- Takes a servo motor's torque into a robot's main reducer.
- Datum: the motor's mounting face; distances run along its shaft.
- Motor shaft: 32 mm, ending at 58, with a key 10 wide that stands 3 above it between 20 and 47. The part may start at 5.
- It drives three planet gears: module 2.5, 60 teeth, profile shift −0.4, centres at radius 90. Their teeth lie between 88 and 105.
- A shaft seal for 55 mm runs on it between 8 and 16 and keeps the reducer's oil from the motor. The seal is already in place when the part goes in, teeth first.
- Torque: 36 N m lasting, 108 peak. Speed 3,000 rpm.
- Oil on the gear side.
- 600 a year.

The planets fix the teeth: a 90 mm centre distance at module 2.5 leaves 12 for the pinion, shifted by +0.4. At the peak each planet takes 108 N m / 15 mm / 3 = 2.4 kN. Over 17 mm of face, with a form factor of 0.32, the root sees about 180 MPa. That suits 16MnCr5, turned, keyed, hobbed and case-hardened all over but for its M6 thread, which is covered and stays soft.

Twelve teeth are too small to hold a 32 mm shaft, so the pinion grows a hub of 50 mm behind them, bored 54 deep. A neck of 24 mm lies between, under the 25.8 mm tooth root, so the hob can run out. It twists at 40 MPa. It is 23 mm long, which suits a hob of 50 mm at most: that one reaches 21 past the teeth, but one of 70 reaches 26 and would cut into the hub.

The seal's track is the largest diameter, 55 mm. Teeth and hub pass the lip without touching it, and a 6 mm taper opens the lip onto the track. Bore and track are ground. The keyway is 46 deep, and in a plain blind bore it would leave the slotting tool no run-out. So a groove 41 mm across follows it, from 46 to the bore's end at 54, where the grinding wheel runs out too. The keyway's corners reach 39.9 across, and a groove of 40 would catch them once the keyway is cut 0.2 deeper, as its tolerance allows. The 4.5 mm of hub round the groove twist at 8 MPa. An M6 set screw keeps the pinion from creeping along the shaft. Its hole lies on the oil side and opens into the bore, and from there the keyway leads past the seal to the motor. So the screw goes in with sealing thread locker, on threads free of oil, and takes fresh locker whenever it has been out.

CAD program (FreeCAD, mm):

```python
"""Shoulder pinion. z = 0 is its motor end, 5 mm from the motor's mounting face; the teeth lie toward +z."""

import math
import FreeCAD as App
import Part
from FreeCAD import Vector

BACKLASH = 0.15  # taken off each gear's teeth
SHAFT = 32
KEY = (10, 3)  # DIN 6885: width, height over the shaft
MODULE = 2.5
PINION_TEETH = 12
PINION_SHIFT = 0.4
KEY_ROOM = 0.3  # over a key's back
PINION_KEYWAY, PINION_SCREW = 46, 30


def polar(r, angle, z=0):
    return Vector(r * math.cos(math.radians(angle)), r * math.sin(math.radians(angle)), z)


def involute(module, teeth, shift, r):
    """Half a tooth's angle at a radius, in radians."""
    pitch, pressure = module * teeth / 2, math.radians(20)
    at = math.acos(min(pitch * math.cos(pressure) / r, 1))
    return (module * (math.pi / 2 + 2 * shift * math.tan(pressure)) - BACKLASH) / (2 * pitch) + math.tan(pressure) - pressure - math.tan(at) + at


def gear_outline(module, teeth, shift, over, z):
    """A spur gear's face with a tooth on +x; its tips run on by over where a turned blank trims them."""
    pitch = module * teeth / 2
    root, tip = pitch + module * (shift - 1.25), pitch + module * (shift + 1) + over
    first = max(root, pitch * math.cos(math.radians(20)))
    flank = [(r, math.degrees(involute(module, teeth, shift, r))) for r in (first, first + 0.4 * (tip - first), tip)]
    edges, foot, step = [], flank[0][1], 360 / teeth
    for k in range(teeth):
        up, down = ([polar(r, k * step + side * a, z) for r, a in flank] for side in (-1, 1))
        edges += [Part.Arc(*up).toShape(), Part.LineSegment(up[2], down[2]).toShape(), Part.Arc(*down[::-1]).toShape()]
        gap = [polar(root, k * step + foot, z), polar(root, (k + 1) * step - foot, z)]
        if first > root:
            gap = [down[0], *gap, polar(first, (k + 1) * step - foot, z)]
        edges += [Part.LineSegment(a, b).toShape() for a, b in zip(gap, gap[1:])]
    return Part.Face(Part.Wire(edges))


# The turned blank, as (radius, z)
tip = MODULE * (PINION_TEETH + 2 + 2 * PINION_SHIFT) / 2
bore = SHAFT / 2
outside = [
    (27, 0), (27.5, 0.5), (27.5, 15), (25.5, 21),
    (25, 21), (25, 59.5), (24.5, 60),
    (12, 60), (12, 83),
    (tip - 0.5, 83), (tip, 83.5), (tip, 103.5), (tip - 0.5, 104),
]
# inside: the shaft's seat, then a groove where slotting tool and grinding wheel run out
inside = [
    (bore + 0.5, 0), (bore, 0.5), (bore, 45.5), (bore + 0.5, 46),
    (20.5, 46), (20.5, 54), (0, 54), (0, 104),
]
points = [Vector(r, 0, z) for r, z in outside + inside[::-1]]
profile = Part.Face(Part.makePolygon(points + points[:1]))
# Turned by half a tooth, so that the seam falls in a gap and in the keyway
profile.rotate(Vector(0, 0, 0), Vector(0, 0, 1), 180 / PINION_TEETH)
pinion = profile.revolve(Vector(0, 0, 0), Vector(0, 0, 1), 360)

# Teeth
gear = gear_outline(MODULE, PINION_TEETH, PINION_SHIFT, 0.2, 82).extrude(Vector(0, 0, 23))
gaps = Part.makeCylinder(MODULE * (PINION_TEETH / 2 + 4), 23, Vector(0, 0, 82)).cut(gear)
pinion = pinion.cut(gaps)

# Keyway
reach = bore + KEY[1] + KEY_ROOM
keyway = Part.makeBox(reach, KEY[0], PINION_KEYWAY + 1, Vector(0, -KEY[0] / 2, 0))  # the tool runs on into the groove
pinion = pinion.cut(keyway)

# M6 through the wall, on the oil side: its screw is sealed in with thread locker
screw = Part.makeCylinder(3, 13, Vector(-26, 0, PINION_SCREW), Vector(1, 0, 0))
pinion = pinion.cut(screw)

result = pinion.removeSplitter()
Part.show(result)
```
